A surge protector's housing is open at the rear, 68.7 x 81 mm, and this part closes it and hangs the 340 g device on a 35 mm rail with 1 mm lips. From the middle of the rail's face, copper links have their backs 2 mm forward. At screw clamps 34.5 mm up at ±8.9 and ±26.7 mm, and 34.5 mm down at +26.7 mm, a copper tongue 7.6 mm wide has its back 10.3 mm forward and must be held against 80 N from a screwdriver. The clamp's frame, 11 x 9 mm, surrounds the tongue and rests 5.2 mm forward. A busbar comb's pin, up to 5.2 mm wide, can enter between the tongue and the frame's back. A latch with a stem 27 mm wide and 1.8 mm thick slides 3 mm down behind the rail's lower lip, against two coils 3.6 mm thick and 14 mm long, 6.6 mm either side of centre. Four 2.2 mm screws enter from the rear at ±17.8 and ±29.5 mm. Around the upper two, the housing's screw bosses and its partitions, at 0 and ±17.8 mm, end 1.2 mm behind the rail's face; the lower bosses end 2 mm forward of it. Yearly need: 50,000.

The tongue's support decides the front of this plate. The clamp's frame surrounds the tongue, so I reach past it with four prongs, about 1.5 mm square, two above the frame and two below. The plate's edge trims the outer two to 1.1 mm in height. Each takes 20 N of the 80 N. The webs that carry them also stop the frame at its rest position.

On the rail's side, two hooks 14 mm wide leave a 1.25 mm slot for the 1 mm lip and reach 2.4 mm behind its edge. A fixed ledge under the rail leaves 0.3 mm of play in height.

The latch runs between two guides, 27.4 mm apart and 11.5 mm long, with 0.3 mm of play in depth. Posts and shallow troughs seat its springs. I injection mould the plate in PA6-GF30 V0. A window under each guide lip lets the mould's core reach through, so the undercut needs no extra slide. The hooks' slots have no such window and take a slide from each side. Ribs along both edges lengthen the surface path from live copper to the outside.

The part in FreeCAD (millimetres):

```python
"""Back plate."""

import math

import FreeCAD as App
import Part
from FreeCAD import Vector

DRAFT, PLAY, SLACK, WALL = 0.55, 0.15, 0.25, 1.5
PITCH = 17.8
WIDTH = 4 * PITCH
POLES = [(i - 1.5) * PITCH for i in range(4)]  # L1, L2, L3, N
PARTITIONS = [-PITCH, 0, PITCH]
HALF, SHOULDER, BACK = 42.5, -44, 5.5
RIDGE_Y = -3.3
RIDGE_Z = 43.3
BOSS_Y = 1.2
BOSS_Z = 29.5
FIXING_D = 2.2
BOSSES = [(a * PITCH, b * BOSS_Z) for b in (1, -1) for a in (-1, 1)]
RECESS, LIP_SLOT, HOOK_Z, HOOK_W, LEDGE = 35.3, 1.25, 15.1, 14, 1.3
HOOK = [(BACK, RECESS / 2), (BACK, HOOK_Z), (2.2, HOOK_Z), (LIP_SLOT, HOOK_Z + 0.9), (LIP_SLOT, RECESS / 2)]
REAR_TOP = [(RIDGE_Y, RIDGE_Z), (-2, 36.1), (3.3, 36)]
REAR_FOOT = [(0, RECESS / 2), (0, -RECESS / 2), (LEDGE, -RECESS / 2), (LEDGE, -32.3), (BACK, -35), (BACK, -HALF)]
PLATE_T, PLATE_X, PLATE_Z, EDGE_RIB_Y = 2, 34.1, 40.3, -7.5
PLATE_OUTSIDE = REAR_TOP + [(BACK, RECESS / 2 + 0.06)] + REAR_FOOT
PLATE_INSIDE = [(3.7, -HALF), (3.7, -36), (-PLATE_T, -32.4), (-PLATE_T, 19.5), (3.4, 19.6), (1.7, 34.2), (-3.5, 34.3), (-5, RIDGE_Z)]
LATCH_Z = -20
LATCH_STROKE = 3
STEM_W = 27
STEM_T = 1.8
GUIDE_L = 11.5
SPRING_X = 6.6
SPRING_TOP = -20.2
LATCH_SPRING_L = 14
LATCH_SPRING_FREE = 18
GUIDE_X, GUIDE_Y, GUIDE_Z, BED_W = STEM_W / 2 + 0.2, STEM_T + 2 * PLAY, LATCH_Z - LATCH_STROKE - GUIDE_L / 2, STEM_W + 3.4
SPRING_D = 3.6
SCREW_Z = 34.5
TONGUE_Y = -11.5
COMB_ROOM = 3.6
COMB_W = 5.5
CAGE_T = 1.5
CAGE_H = 9
LINK_T = 1.2
TONGUE_BACK = TONGUE_Y + LINK_T
WELLS = [(x, SCREW_Z) for x in POLES] + [(POLES[3], -SCREW_Z)]  # the clamps' screws (x, z): L1, L2, L3, N and earth


def outline(points):
    """The closed face inside the points."""
    return Part.Face(Part.makePolygon(points + points[:1]))


def profile(points, half_width):
    """A (y, z) profile, extruded to both sides of the middle."""
    face = outline([Vector(-half_width, y, z) for y, z in points])
    return face.extrude(Vector(2 * half_width, 0, 0))


def drafted(points, travel, taper=DRAFT):
    """Extrudes a convex polygon with draft."""
    inset = travel.Length * math.tan(math.radians(taper))
    end = []
    for i, point in enumerate(points):
        u = (point - points[i - 1]).normalize()
        v = (points[(i + 1) % len(points)] - point).normalize()
        end.append(point + travel + (v - u) * (inset / u.cross(v).Length))
    faces = [outline(points), outline(end)]
    for i in range(len(points)):
        faces.append(outline([points[i - 1], points[i], end[i], end[i - 1]]))
    return Part.Solid(Part.Shell(faces))


def blocks(places, w, h, start, stop, taper=DRAFT):
    """Drafted rectangular ribs or pockets, w by h at y = start."""
    inset = abs(stop - start) * math.tan(math.radians(taper))
    ends = sorted([(start, w / 2, h / 2), (stop, w / 2 - inset, h / 2 - inset)])
    (y1, a1, b1), (y2, a2, b2) = ends
    return [
        Part.makeWedge(x - a1, y1, z - b1, z - b2, x - a2, x + a1, y2, z + b1, z + b2, x + a2)
        for x, z in places
    ]


def pins(places, d, start, stop):
    """Round pins or holes from y = start to y = stop."""
    return [
        Part.makeCylinder(d / 2, abs(stop - start), Vector(x, start, z), Vector(0, stop - start, 0))
        for x, z in places
    ]


def at_wells(*points):
    """Each point and its mirror image, about each terminal's screw."""
    return [(wx + s * x, wz + z) for wx, wz in WELLS for x, z in points for s in (1, -1)]


def plate_envelope():
    """The back plate's drafted edge."""
    return blocks([(0, 0)], 2 * PLATE_X, 2 * PLATE_Z, TONGUE_BACK, BACK)[0]


plate = profile(PLATE_OUTSIDE + PLATE_INSIDE, WIDTH / 2)

# creepage ribs along both edges, ribs that meet the partitions, pads for the upper screws
plate = plate.fuse(blocks([(s * PLATE_X, 0) for s in (1, -1)], 2.8, 2 * HALF, BACK, EDGE_RIB_Y)).removeSplitter()
plate = plate.fuse(blocks([(x, 27) for x in PARTITIONS], 1.2, 16, BACK, BOSS_Y)).removeSplitter()
plate = plate.fuse(pins(BOSSES[:2], 7.5, BACK, BOSS_Y)).removeSplitter()

# two webs stop each cage; their prongs pass over and under it and back the tongue against the screwdriver
x, z, cage_back = (COMB_W + WALL) / 2, (CAGE_H + WALL) / 2 + PLAY, TONGUE_BACK + COMB_ROOM + CAGE_T
plate = plate.fuse(blocks(at_wells((x, 0)), WALL, 2 * z + WALL, cage_back, BACK, -DRAFT)).removeSplitter()
plate = plate.fuse(blocks(at_wells((x, z), (x, -z)), WALL, WALL, cage_back, TONGUE_BACK)).removeSplitter()

# the latch's bed, sunk into the foot
plate = plate.fuse(blocks([(0, -HALF)], BED_W + 3.4, 30, -PLATE_T, BACK, -DRAFT)).removeSplitter()
plate = plate.cut(blocks([(0, -HALF)], BED_W, 60, BACK, 0)).removeSplitter()
plate = plate.common(profile(PLATE_OUTSIDE + [(SHOULDER, -HALF), (SHOULDER, RIDGE_Z)], WIDTH)).removeSplitter()

# fixed rail hooks
hook = HOOK[1:4] + [(LIP_SLOT, RECESS / 2 + 1), (BACK - 0.3, RECESS / 2 + 1)]
hooks = [
    drafted([Vector(s * (PLATE_X - HOOK_W), y, z) for y, z in hook], Vector(s * HOOK_W, 0, 0))
    for s in (1, -1)
]
plate = plate.fuse(hooks).removeSplitter()
plate = plate.common(plate_envelope()).removeSplitter()

# screw holes, the upper ones counterbored
plate = plate.cut(pins(BOSSES, FIXING_D + 0.3, BACK, -PLATE_T)).removeSplitter()
plate = plate.cut(pins(BOSSES[:2], 4.8, BOSS_Y + PLATE_T, BOSS_Y + PLATE_T + BACK)).removeSplitter()

# latch guides with a window under each lip, and the springs' posts and troughs
plate = plate.fuse(blocks([(s * (GUIDE_X + 0.9), GUIDE_Z) for s in (1, -1)], 1.8, GUIDE_L, 0, GUIDE_Y, 0)).removeSplitter()
plate = plate.fuse(blocks([(s * GUIDE_X, GUIDE_Z) for s in (1, -1)], 3.6, GUIDE_L, GUIDE_Y, GUIDE_Y + WALL)).removeSplitter()
plate = plate.cut(blocks([(s * (GUIDE_X - 1), GUIDE_Z) for s in (1, -1)], 2, GUIDE_L, -PLATE_T, 0, 0)).removeSplitter()
seat = SPRING_TOP - LATCH_SPRING_L
plate = plate.fuse(blocks([(s * SPRING_X, seat - 1) for s in (1, -1)], SPRING_D - 0.2, 2, 0, 3, 0)).removeSplitter()
troughs = [(s * SPRING_X, seat + LATCH_SPRING_FREE / 2 + SLACK) for s in (1, -1)]
plate = plate.cut(blocks(troughs, 2.6, LATCH_SPRING_FREE + 2 * SLACK, 0, -0.6, 0)).removeSplitter()

result = plate
Part.show(result)
```
